We need the front half of the cover round a robot's neck, 12 a year. It turns with the neck, while the head nods above it.

Origin: the tilt axis at mid-width, with y to the rear. Inside stand two side plates, 56 mm over their outer faces and 54 mm deep, with M3 threads in their front edges at x ±24, y -27, z -76. The tilt drive reaches x 72 at axis height and x 50 at z -44.

The head's socket is an ellipsoid round the tilt axis, 89 mm in half width and 57 mm in radius; the cover must never touch it. Below is a fixed collar, 116 mm across, with its top at z -106, over which the neck turns 80° each way. The rear half of the cover meets yours at y 3. Only hands touch it, in dry rooms, but it is at eye level for seated visitors.

The head must be able to nod without opening or closing a gap, so the top of the cover is close to a ball round the tilt axis. Its front stands 53 mm from the axis and leaves 4 mm to the socket. Sideways it swells to 84 mm, which leaves 5 mm and still covers the drive's 72 mm.

Below that the neck narrows to 100 mm, where only the side plates need room, and widens again to 114 mm over the collar. It ends 2 mm above the collar, so it turns freely; the gap is not sealed.

Such a shape has undercuts and is needed twelve times a year, so it is sintered in PA12 and painted. The wall is 4.5 mm. At the seam, 3.3 mm is taken off outside, and the remaining 1.2 mm lap reaches under the rear half. Two wells, 6.5 mm wide, sink the M3 screw heads, with 3 mm of material under them.

The part in FreeCAD (millimetres):

```python
"""Front neck."""

import math

import FreeCAD as App
import Part
from FreeCAD import Vector

CLEAR = {2.5: 2.9, 3: 3.4, 4: 4.5, 5: 5.5, 6: 6.6, 8: 9}  # ISO 273 medium
WALL, STOUT_WALL, LAP_DEPTH, LAP, SEAM = 3, 4.5, 3.3, 7, 0.6  # a stout cover carries the lap that its neighbour lies on
Y = Vector(0, 1, 0)
SIDES = (1, -1)
NECK_ROWS = [(-104, 57, 57, 57, 2), (-94, 52, 49, 49, 2.2), (-75, 50, 42, 42, 2.4), (-55, 55, 39, 39, 2.4), (-42, 62, 39, 39, 2.25), (-32, 69, 42, 42, 2.05), (-22, 77, 48, 48, 2),
             (-10, 82, 52, 52, 2), (0, 84, 53, 53, 2), (12, 82, 52, 52, 2), (22, 76, 48, 48, 2)]
NECK_SEAM = 3
NECK_SCREW_Z = -76
YOKE_HALF = 20
YOKE_DEPTH = 54
CHEEK_T = 8


def bore(shape, d, points, way, depth):
    """Plain holes from the points."""
    for p in points:
        shape = shape.cut(Part.makeCylinder(d / 2, depth, p, way))
    return shape


def block(xs, ys, zs):
    """A box between two limits on each axis."""
    return Part.makeBox(*(b - a for a, b in (xs, ys, zs)), Vector(xs[0], ys[0], zs[0]))


def about(half, middle=0):
    return middle - half, middle + half


def eased(rows, count):
    """Rows at even steps, on curves that pass through the given ones and never overshoot them."""
    steps = [math.hypot(b[0] - a[0], max(abs(v - u) for u, v in zip(a[1:], b[1:]))) for a, b in zip(rows, rows[1:])]
    rates = [[(v - u) / h for u, v in zip(a, b)] for a, b, h in zip(rows, rows[1:], steps)]
    slopes = [rates[0], *([2 * p * q / (p + q) if p * q > 0 else 0 for p, q in zip(a, b)] for a, b in zip(rates, rates[1:])), rates[-1]]
    out = []
    for i in range(count):
        s, k = i * sum(steps) / (count - 1), 0
        while k < len(steps) - 1 and s > steps[k]:
            s, k = s - steps[k], k + 1
        t, h = s / steps[k], steps[k]
        out.append([(1 + 2 * t) * (1 - t) ** 2 * a + t * (1 - t) ** 2 * h * p + t * t * (3 - 2 * t) * b + t * t * (t - 1) * h * q
                    for a, b, p, q in zip(rows[k], rows[k + 1], slopes[k], slopes[k + 1])])
    return out


def lofted(section, rows, count, wall=0, sizes=(1, 1, 1), shifts=(0, 0)):
    """A body through the rows, or the room a wall further in. sizes: each figure's share of the wall; shifts: how far the first and the last row move along."""
    rows, moved = eased(rows, count), []
    for k, row in enumerate(rows):
        a, b = rows[max(k - 1, 0)], rows[min(k + 1, count - 1)]
        f = k / (count - 1)
        shift = shifts[0] * (1 - f) ** 3 + shifts[1] * f ** 3
        slopes = [(b[i] - a[i]) / (b[0] - a[0]) for i in range(1, len(sizes) + 1)]
        moved.append([row[0] + shift, *(v + s * shift - share * wall * math.hypot(1, s) for v, s, share in zip(row[1:], slopes, sizes)), *row[len(sizes) + 1:]])
    return Part.makeLoft([section(*row) for row in (moved if wall else rows)], True, False, False, 8)


def oval(z, half, front, rear, fullness, count=24):
    """A plan between an ellipse and a square."""
    points = []
    for k in range(count):
        angle = math.tau * (k / count + 1 / 8)
        c, s = math.cos(angle), math.sin(angle)
        r = (abs(c) ** fullness + abs(s) ** fullness) ** (-1 / fullness)
        points.append(Vector(half * r * c, r * s * (rear if s > 0 else front), z))
    curve = Part.BSplineCurve()
    curve.interpolate(Points=points, PeriodicFlag=True, Parameters=[float(k) for k in range(count + 1)])
    return Part.Wire([curve.toShape()])


def neck_body(wall=0):
    return lofted(oval, NECK_ROWS, 20, wall, shifts=(-1, 1))


def neck_wells(side):
    return [Vector(s * (YOKE_HALF + CHEEK_T / 2), side * YOKE_DEPTH / 2, NECK_SCREW_Z) for s in SIDES]


room = bore(neck_body(STOUT_WALL), 10, neck_wells(-1), -Y, 30)

rebate = block(about(100), (NECK_SEAM - SEAM, 30), about(120)).cut(neck_body(LAP_DEPTH))

p = neck_body().common(block(about(100), (-100, NECK_SEAM + LAP - 2), about(120)))
p = p.cut(room).cut(rebate)
p = bore(p, CLEAR[3], neck_wells(-1), -Y, WALL)
p = bore(p, 6.5, [w - Y * WALL for w in neck_wells(-1)], -Y, 30)

result = p
Part.show(result)
```
